Two identical pieces, one turned half round, form the walls of a heater's well. Each supplies one long wall and one end wall. Datum: the middle of the heated bed's underside, z up.

- The bed is 140 x 50 x 16 mm. The pieces are clamped under it by supports with M3 studs at (±40, ±17); an M4 screw passes at (−22, 15).
- A block, 140 x 50 x 63 mm, is lowered onto the bed by hand. Leave it 0.5 to 1.5 mm of play a side and guide it in.
- At the left end, sheaths of 10 and 6 mm pass at y 0 and 11, and M3 screws at y 19 and −10, all at z 8.5. The right end is the same, turned half round, but has no 10 mm sheath.
- A silicone gasket, 1.5 mm thick, lies between each end of the bed and the end wall. It grips the sheaths and keeps spills from their lead ends; the M3 screws squeeze it to 1.2 mm.
- The case's opening above is 148 x 57 mm, with its underside at z 75. Catch its drips.
- Spilled liquid must not collect.
- Up to 145 °C; 3,000 a year.

Spills decide the shape: a welded box would hold them, so the walls never meet. Each stops 2 mm short of the corner, and liquid runs out there. Leaving the corners open also saves welding.

The sheet is 0.9 mm stainless 304, laser cut and folded. It stands the heat and the wet without a coating.

The walls give the block 1.2 mm of play at each end and 1.0 mm at each side. They rise 63 mm, then lean outward 25° for another 12 mm. These lips lead the block in and reach more than 2 mm past the case's opening, so drips land inside or fall through the open corners.

Each floor is stepped so that two pieces share the bed's underside with a narrow seam between them. Each is held by two of the four supports. Holes in the end wall are 0.6 mm larger than the sheaths, so the sheet's edge does not bear on them.

The part in CadQuery (millimetres):

```python
"""Liner. One of two like halves, with a long wall and an end wall."""

import math
import cadquery as cq

CLEAR = {3: 3.4, 4: 4.5}
THIN, THIN_R = 0.91, 1  # the sheet's thickness and its inside bend radius
BLOCK_L = 140
BLOCK_W = 50
PILLARS = [(x, y) for x in (-40, 40) for y in (-17, 17)]
BED_AXIS = 8.5
END_GAP, SIDE_GAP = 1.2, 1
WELL_L, WELL_W, WELL_H = BLOCK_L + 2 * END_GAP, BLOCK_W + 2 * SIDE_GAP, 63
FLARE, FLARE_ANGLE = 12, 25  # the lips reach 2 past the cover's opening, catch its drips and lead the block in
LINER_STEP, LINER_GAP, LINER_RELIEF = 50, 0.25, 4
END = cq.Plane(origin=(-BLOCK_L / 2, 0, 0), xDir=(0, -1, 0), normal=(-1, 0, 0))  # the bed's left end
HEATER = (0, 10)  # across, diameter
FUSE = (-11, 6)  # the 6 mm sheath at either end
WALL_PLAY = 0.6
KEEPER_SCREWS = [(-19, BED_AXIS), (10, BED_AXIS)]
BOND = (-22, 15)
BED_TAPS = [(PILLARS, 3), ([BOND], 4)]  # places, thread


def polar(length, angle):
    a = math.radians(angle)
    return cq.Vector(length * math.cos(a), length * math.sin(a), 0)


def folded(span):
    """The section of the bent sheet: half the floor, a wall and its flared lip."""
    top = cq.Vector(-(span + THIN) / 2, WELL_H, 0)
    tip = top + polar(FLARE, 90 + FLARE_ANGLE)
    half = FLARE_ANGLE / 2
    mitre = polar(THIN / 2 / math.cos(math.radians(half)), half)
    side = polar(THIN / 2, FLARE_ANGLE)
    points = [
        (0, -THIN, 0),
        (-span / 2 - THIN, -THIN, 0),
        (top - mitre).toTuple(),
        (tip - side).toTuple(),
        (tip + side).toTuple(),
        (top + mitre).toTuple(),
        (-span / 2, 0, 0),
        (0, 0, 0),
    ]
    near = cq.selectors.NearestToPointSelector
    return (
        cq.Sketch()
        .polygon([p[:2] for p in points + points[:1]])
        .vertices(near(points[1]) + near(points[5]))
        .fillet(THIN_R + THIN)  # outside of the bends
        .reset()
        .vertices(near(points[2]) + near(points[6]))
        .fillet(THIN_R)  # inside of the bends
        .reset()
    )


def end_holes(more):
    """For two sheaths, so much larger than they are, and for the M3 screws."""
    holes = cq.Workplane(END).pushPoints(KEEPER_SCREWS).circle(CLEAR[3] / 2).extrude(5, both=True)
    for across, d in (HEATER, FUSE):
        holes = holes.union(
            cq.Workplane(END).center(across, BED_AXIS).circle((d + more) / 2).extrude(5, both=True)
        )
    return holes


def liner_cutouts():
    """Each half of the liner leaves half the floor to the other, and clears the screws under the bed."""
    x, y = LINER_STEP, WELL_W / 2 + 1
    cuts = (
        cq.Workplane("XY", origin=(-LINER_GAP, -LINER_GAP, 0))
        .polyline([(-x, y), (-x, 0), (x, 0), (x, -y), (WELL_L, -y), (WELL_L, y)])
        .close()
        .extrude(LINER_RELIEF, both=True)
    )
    for places, d in BED_TAPS:
        cuts = cuts.union(
            cq.Workplane("XY")
            .pushPoints([(-a, -b) for a, b in places])
            .circle(CLEAR[d] / 2)
            .extrude(LINER_RELIEF, both=True)
        )
    return cuts


end_wall = cq.Workplane("XZ").placeSketch(folded(WELL_L)).extrude(WELL_W / 2 - 2 * THIN_R, both=True)
long_wall = cq.Workplane("YZ").placeSketch(folded(WELL_W)).extrude(WELL_L / 2 - 2 * THIN_R, both=True)

result = end_wall.union(long_wall).cut(liner_cutouts()).cut(end_holes(WALL_PLAY))
```
